- This wheel takes the drive from a servo's motor and passes it to the pinion that it sits on.
- Motor pinion: 11 teeth, module 0.3, 20 degrees, profile shift +0.4, at 6.3 mm centres.
- Its own pinion: the same tooth form, turned down to 3.5 mm across at the top for a length of 0.8 mm. Datum: the shoulder below that length.
- The motor pinion's teeth run from 1.0 mm below the datum to 0.8 mm above.
- Room: another gear 0.3 mm below the datum, a fixed pad 0.92 mm above it, and a 1.49 mm pin 6.0 mm from the axis.
- Duty: about 6,500 rpm, greased. At stall the motor gives 6.7 mN m.
- Play here is divided by 71 before it reaches the output.
- 20,000 a year.

At 6.3 mm centres and module 0.3 the pair has 42 teeth, so the wheel gets 31. A shift of -0.4 balances the pinion's. Its tips reach 4.83 mm from the axis and clear the neighbouring pin by 0.42 mm.

The tooth force is only 6.7 / 1.65 = 4.1 N. The shift and the backlash leave the tooth 0.395 mm thick at its root, and at the tip the force has a lever of 0.64 mm. Over 0.8 mm of width that is 6 x 4.1 x 0.64 / (0.8 x 0.395²), about 125 MPa. Half-hard free-cutting brass yields at about 300 MPa, so it carries this without hardening, and is quick to turn and hob.

The hole follows the pinion's shortened teeth, 0.012 mm tight across their crowns, so the torque passes through teeth and not by friction alone. It stands 0.08 mm clear of their roots, where the fillets are. Backlash is a generous 0.08 mm: at the output it amounts to 0.014 degrees, and a fast mesh must not bind.

The part in FreeCAD (millimetres):

```python
"""First wheel."""

import math
import FreeCAD as App
import Part
from FreeCAD import Vector

MESHES = [
    dict(module=0.3, pinion=11, wheel=31, shift=0.4, backlash=0.08),
    *[dict(module=0.3, pinion=11, wheel=29, shift=0.4, backlash=backlash) for backlash in (0.06, 0.04, 0.035)],
    dict(module=0.4, pinion=10, wheel=39, shift=0.4, backlash=0.035),
]
PRESSURE_ANGLE = 20
STAGES = {
    1: dict(z=22.2, free=1.6, width=0.8, stub=3.5, bore=1.53),
    2: dict(z=20.6, free=1.9, width=1, stub=3.5, bore=1.53),
    3: dict(z=18.4, free=2.5, width=1.3, stub=3.5, bore=1.53),
    4: dict(z=14, free=4.6, width=2, stub=4.2, bore=1.52),
}
STUB_PRESS = 0.012


def step(start, distance, angle):
    return Vector(start[0] + distance * math.cos(math.radians(angle)), start[1] + distance * math.sin(math.radians(angle)), 0)


def flank(module, teeth, shift, backlash=0, tip=None):
    """One involute flank from root to tip, as radii and half angles of the tooth in degrees."""
    alpha = math.radians(PRESSURE_ANGLE)
    pitch = module * teeth / 2
    base, root = pitch * math.cos(alpha), pitch + module * (shift - 1.25)
    tip = tip or pitch + module * (shift + 1)
    half = (module * (math.pi / 2 + 2 * shift * math.tan(alpha)) - backlash) / (2 * pitch) + math.tan(alpha) - alpha
    start = max(base, root)
    radii = [start + (tip - start) * (k / 4) ** 1.5 for k in range(5)]
    points = [(r, math.degrees(half - math.tan(a := math.acos(base / r)) + a)) for r in radii]
    return [(root, points[0][1])] + points if root < base - 0.02 else [(root, points[0][1])] + points[1:]


def gear_outline(module, teeth, shift, backlash=0):
    """A spur gear with its first tooth on +x."""
    side, pitch = flank(module, teeth, shift, backlash), 360 / teeth
    root, tip = side[0][0], side[-1][0]
    edges = []
    for turn in (k * pitch for k in range(teeth)):
        rise, fall = ([step((0, 0), r, turn + way * a) for r, a in side] for way in (-1, 1))
        flanks = []
        for points in (rise, fall):
            curve = Part.BSplineCurve()
            curve.interpolate(points[-5:])
            foot = [Part.LineSegment(*points[:2]).toShape()] if len(points) > 5 else []
            flanks.append(foot + [curve.toShape()])
        crest = Part.Arc(rise[-1], step((0, 0), tip, turn), fall[-1]).toShape()
        gap = Part.Arc(fall[0], step((0, 0), root, turn + pitch / 2), step((0, 0), root, turn + pitch - side[0][1])).toShape()
        edges += flanks[0] + [crest] + flanks[1][::-1] + [gap]
    return Part.Face(Part.Wire(edges))


def stub_points(number):
    """The toothed hole of a wheel, which presses onto the turned-down teeth of its pinion; the teeth carry the torque."""
    mesh = MESHES[number]
    side = flank(mesh["module"], mesh["pinion"], mesh["shift"], tip=(STAGES[number]["stub"] - STUB_PRESS) / 2)
    side[0] = (side[0][0] + 0.08, side[0][1])  # clear of the fillets at the root
    crown = [(side[-1][0], side[-1][1] * k / 2) for k in (-1, 0, 1)]  # round, as the stub is turned
    tooth = [(r, -a) for r, a in side] + crown + side[::-1]
    return [step((0, 0), r, k * 360 / mesh["pinion"] + a) for k in range(mesh["pinion"]) for r, a in tooth]


number = 1

mesh = MESHES[number - 1]
width = Vector(0, 0, STAGES[number]["width"])
wheel = gear_outline(mesh["module"], mesh["wheel"], -mesh["shift"], mesh["backlash"]).extrude(width)
points = stub_points(number)
hole = Part.Face(Part.makePolygon(points + points[:1])).extrude(width)

result = wheel.cut(hole)
Part.show(result)
```
